The lower arm of a robot is an aluminium tube, 60 × 30 mm outside with 4 mm walls. Two brackets are screwed to one of its narrow sides near the upper end, and 4 mm of aluminium gives their screws too little thread. Your part lies inside, against that wall, and takes them.

Heights are from the tube's lower end, which is 957 mm below its open top. Sideways, measure from the wall's middle line, positive to the rear. The belt bracket has M5 screws at heights 832.5 and 868.5, at −4 mm. The chain bracket has M4 screws at 903, 921 and 939, at +2 mm.

The belt pulls along the tube with 330 N, 42 mm outside the wall. Hoses pass 6.5 mm from the wall's inner face. Nobody can hold the part once the tube is closed up, so it must stay put while brackets are changed. 300 a year.

One strip takes all five screws, so there is one part to place instead of several nuts. The belt's lever gives 330 × 0.042 = 14 N m. Over the 36 mm between the M5 screws that is about 390 N of pull, which five turns of thread in 4 mm of steel hold easily. The belt bracket's screws are therefore M5 × 16: bracket and wall take up 8 + 4 mm, and 4 mm is left for the strip. Screws 20 mm long would stand 2 mm out of it, 8 mm from the wall, where a swaying hose can chafe on them. The strip is 6 mm thick, so that the screws end inside it and it still stays just clear of the hoses.

The strip is 132.5 mm long and reaches up to the tube's mouth, where it can be slid in and held by hand. Two extra M4 holes at heights 912 and 930 take countersunk screws through the wall. They keep the strip in place when both brackets are off.

It is 17 mm wide, because the two screw rows are 6 mm apart. That leaves 1 and 4 mm to the tube's inner sides.

S235 plate is laser-cut with 2 mm corners, tapped in seven places and zinc-plated.

CAD program (CadQuery, mm):

```python
"""Nut strip. The origin is midway between the M5 holes, on the wall's inner face: at height 850.5 and -4 sideways.
x points up the tube, y to the rear and z into the tube."""

import cadquery as cq

STAGE_Z = 540
BELT_PITCH = 5
IDLER_Z = 48
LINK_Z = IDLER_Z + 143.5 * BELT_PITCH
ARM_L = 957
ARM_Z = 455
WING_Y = 2
WING_HOLES = (903, 921, 939)
LINK_Y = -4
LINK_HOLES = (-18, 18)  # for M5 x 16: 8 in the bracket, 4 in the wall and 4 in the strip; longer ones reach the hoses
STRIP_W = 12
STRIP_T = 6
STRIP_HOLES = (912, 930)  # heights of the countersunk screws that keep the strip in place; LINK_HOLES are for the belt bracket, WING_HOLES for the chain bracket

rise = STAGE_Z + LINK_Z - ARM_Z
x0, x1 = LINK_HOLES[0] - STRIP_W / 2 - 2, ARM_L - rise
y0, y1 = -STRIP_W / 2, WING_Y - LINK_Y + 5

strip = (
    cq.Workplane("XY")
    .moveTo((x0 + x1) / 2, (y0 + y1) / 2)
    .rect(x1 - x0, y1 - y0)
    .extrude(STRIP_T)
    .edges("|Z")
    .fillet(2)
)
strip = strip.cut(
    cq.Workplane("XY")
    .pushPoints([(x, 0) for x in LINK_HOLES])
    .circle(5 / 2)
    .extrude(STRIP_T)
)
strip = strip.cut(
    cq.Workplane("XY")
    .pushPoints([(z - rise, 0) for z in STRIP_HOLES] + [(z - rise, WING_Y - LINK_Y) for z in WING_HOLES])
    .circle(4 / 2)
    .extrude(STRIP_T)
)

result = strip
```
